- Second part of a transformer's mains winding. It lies over the first part and raises its phase from 127 V to 242.5 V.
- Every coil has a tap for 380 V between lines, which is 219.4 V a phase. One coil of a transformer's three has another for 230 V to the star point.
- One turn gives 0.371 V. The current is 1.05 A, at no more than 3.5 A/mm².
- Datum: the coil's axis. The winding below is 20.8 mm from it at the sides and 28.2 mm at the middle of front and rear.
- Margin tapes at both ends leave a height of 75.5 mm.
- The build may be 3 mm at the sides, where the next coil is close, and 4.5 mm at front and rear, where leads come out.
- Each layer goes over 0.05 mm film.
- Varnished; up to 130 °C.
- 6,000 a year.

The step of 115.5 V at 0.371 V a turn needs 311 turns. The taps lie 92.4 V and 103 V above the first part, so their leads are joined on at turns 249 and 277. Enamelled copper of 0.63 mm has 0.31 mm², so 1.05 A loads it to 3.4 A/mm².

Two layers would need 156 turns each, or 98 mm of bare wire in 75.5. Three layers of 104 turns take about 73 mm with enamel. With their films they build about 2.25 mm.

The winding is therefore given 2.5 mm at the sides, from 20.8 to 23.3 from the axis. The corners are concentric with those below, so the room is nowhere thinner there. At front and rear the outline bulges to 32.2, a build of 4 mm at the middle, where the leads leave. The height fills the 75.5 between the margins. It is wound on a counting winder straight onto the coil.

The model, in OpenSCAD:

```openscad
// Tap winding.

$fn = 96;

WINDOW_H = 90;
BOBBIN_H = WINDOW_H - 0.5;
TUBE_W = 33.4;
TUBE_D = 45.6;
TUBE_R = 1.5;
FLANGE_T = 2;
PRIMARY = [20.8, 28.2];  // four layers with film between them take 3.6
TAP_WINDING = [23.3, 32.2];  // three layers take 2.25
WINDING_H = BOBBIN_H - 2 * FLANGE_T;
INNER_MARGIN = 5;

height = WINDING_H - 2 * INNER_MARGIN;
arc_steps = 32;
eps = 0.01;

// Concentric with the tube's corners, so that a layer is nowhere thinner than in the core's window.
module coil_section(layer) {
    x = TUBE_W / 2 - TUBE_R;
    y = TUBE_D / 2 - TUBE_R;
    corner_r = layer[0] - x;
    bulge = layer[1] - corner_r - y;
    arc_r = (x * x + bulge * bulge) / (2 * bulge);
    half_angle = asin(x / arc_r);
    arc = [
        for (i = [0 : arc_steps])
            let (a = half_angle * (1 - 2 * i / arc_steps))
            [arc_r * sin(a), y + bulge - arc_r + arc_r * cos(a)]
    ];

    offset(r = corner_r)
        polygon(concat(arc, [for (p = arc) -p]));
}

difference() {
    linear_extrude(height = height, center = true)
        coil_section(TAP_WINDING);
    linear_extrude(height = height + 2 * eps, center = true)
        coil_section(PRIMARY);
}
```
